We need the flat guide way on the back of a vertical ram. The ram is a 6061 aluminium tube, 1,750 mm long, in halls that swing by 15 K. Heights are from the way's lower end, 20 mm above the tube's; x is from its centreline.

Nine saddles on the tube, at heights 66 to 1,666 and 200 apart, each take two M5 screws, 10 above and below the saddle's middle. Acetal shoes in two rows, 470 over their ends, grip both faces outside x ±60 and the edges at x ±75, with up to 300 N each, over 800 of travel. M12 inductive sensors, which reach 4 mm on all metals and stand 2 mm behind the way, must switch at height 237, x 45, and at 1,097, x −45. A stop is screwed on behind with M8 at 1,325, x ±35, and another under the lower end with M5 at x ±25. Two a year.

Warmth settles the material. A steel way would grow 11e-6 × 15 × 1,720 = 0.28 mm less than the tube and bow the ram, so the way is 6061 too. Bare aluminium would wear against the shoes, and hard anodising deals with that.

It is milled from plate on both faces and all round, 1,720 × 150 × 10 mm, because the shoes run on faces and edges alike. The shoes need 470 + 800 = 1,270 mm of it. The 10 mm thickness leaves 2.5 mm beside the M5 threads in the lower end, but only 1 mm at their mouths, where the end is chamfered.

Eighteen countersunk holes keep the saddle screws flush, so nothing catches behind the way. The sensors see metal everywhere except at two 22 mm holes, wide enough to blank a 12 mm sensor. Two M8 threads take the stop. The lower end is chamfered by 1.5 mm, to lead it into the shoes.

CAD program (build123d, mm):

```python
"""Ram way. Of the tube's alloy, so that warmth doesn't bend the ram; the two large holes trip the limit sensors.

x is upward from the middle of the way's length, so the brief's heights are x + 860; y is the brief's x; z is from the saddles' side to the back.
The constants give heights from the floor.
"""

from build123d import *

UP = (0, 0, 1)
DOWN = (0, 0, -1)
RIGHT = (1, 0, 0)
CLEAR = {3: 3.4, 4: 4.5, 5: 5.5, 6: 6.6, 8: 9, 10: 11, 12: 13.5, 16: 17.5}
CARRIAGE_Z = 1578
CARRIAGE_TOP = 2088
SENSORS, TRIP_D, TRIP_LEADS = [(45, 1790), (-45, 1880)], 22, (-25, 5)  # upper and lower limit of travel; the upper one trips early, to leave room for a finger above the stop under the way's lower end
RAM_WAY_W, RAM_WAY_T, RAM_WAY_Z, RAM_WAY_L = 150, 10, 1064, 1720
SADDLE_ZS = [1130 + 200 * k for k in range(9)]
SADDLE_SCREWS = (-10, 10)
Z_TRAVEL = 800
Z_RANGE = (CARRIAGE_Z - RAM_WAY_Z - Z_TRAVEL, CARRIAGE_Z - RAM_WAY_Z)
TAB_SCREWS = (-25, 25)
WAY_LEAD_IN = 1.5
RAM_STOP, RAM_STOP_SCREWS = (100, 20, 30), (-35, 35)
RAM_STOP_Z = CARRIAGE_TOP - Z_RANGE[0] + RAM_STOP[2] / 2


def on(point, z=UP, x=None):
    """The place whose z axis, and x axis if given, point that way."""
    return Plane(point, x_dir=x, z_dir=z).location


def block(xs, ys, zs, mode=Mode.ADD):
    with Locations((sum(xs) / 2, sum(ys) / 2, sum(zs) / 2)):
        Box(abs(xs[1] - xs[0]), abs(ys[1] - ys[0]), abs(zs[1] - zs[0]), mode=mode)


def half(size):
    return -size / 2, size / 2


def boss(d, length, along, points, mode=Mode.ADD):
    with Locations(*[on(p, along) for p in points]):
        Cylinder(d / 2, length, align=(Align.CENTER, Align.CENTER, Align.MIN), mode=mode)


def bore(d, depth, along, points):
    boss(d, depth, along, points, Mode.SUBTRACT)


def countersink(m, depth, along, points):
    """A through hole for an ISO 10642 screw."""
    bore(CLEAR[m], depth, along, points)
    with Locations(*[on(p, along) for p in points]):
        Cone(1.12 * m, 0.5 * m, 0.62 * m, align=(Align.CENTER, Align.CENTER, Align.MIN), mode=Mode.SUBTRACT)


SADDLE_SCREW_ZS = [z + dz for z in SADDLE_ZS for dz in SADDLE_SCREWS]
RAM_WAY_MID = RAM_WAY_Z + RAM_WAY_L / 2

with BuildPart() as way:
    block(half(RAM_WAY_L), half(RAM_WAY_W), (0, RAM_WAY_T))
    chamfer(way.faces().sort_by(Axis.X)[0].edges(), WAY_LEAD_IN)
    countersink(5, RAM_WAY_T, DOWN, [(z - RAM_WAY_MID, 0, RAM_WAY_T) for z in SADDLE_SCREW_ZS])
    bore(8, RAM_WAY_T, UP, [(RAM_STOP_Z - RAM_WAY_MID, x, 0) for x in RAM_STOP_SCREWS])
    bore(TRIP_D, RAM_WAY_T, UP, [(z - end - lead - RAM_WAY_MID, x, 0) for (x, z), end, lead in zip(SENSORS, Z_RANGE[::-1], TRIP_LEADS)])
    bore(5, 12, RIGHT, [(-RAM_WAY_L / 2, x, RAM_WAY_T / 2) for x in TAB_SCREWS])

result = way.part
```
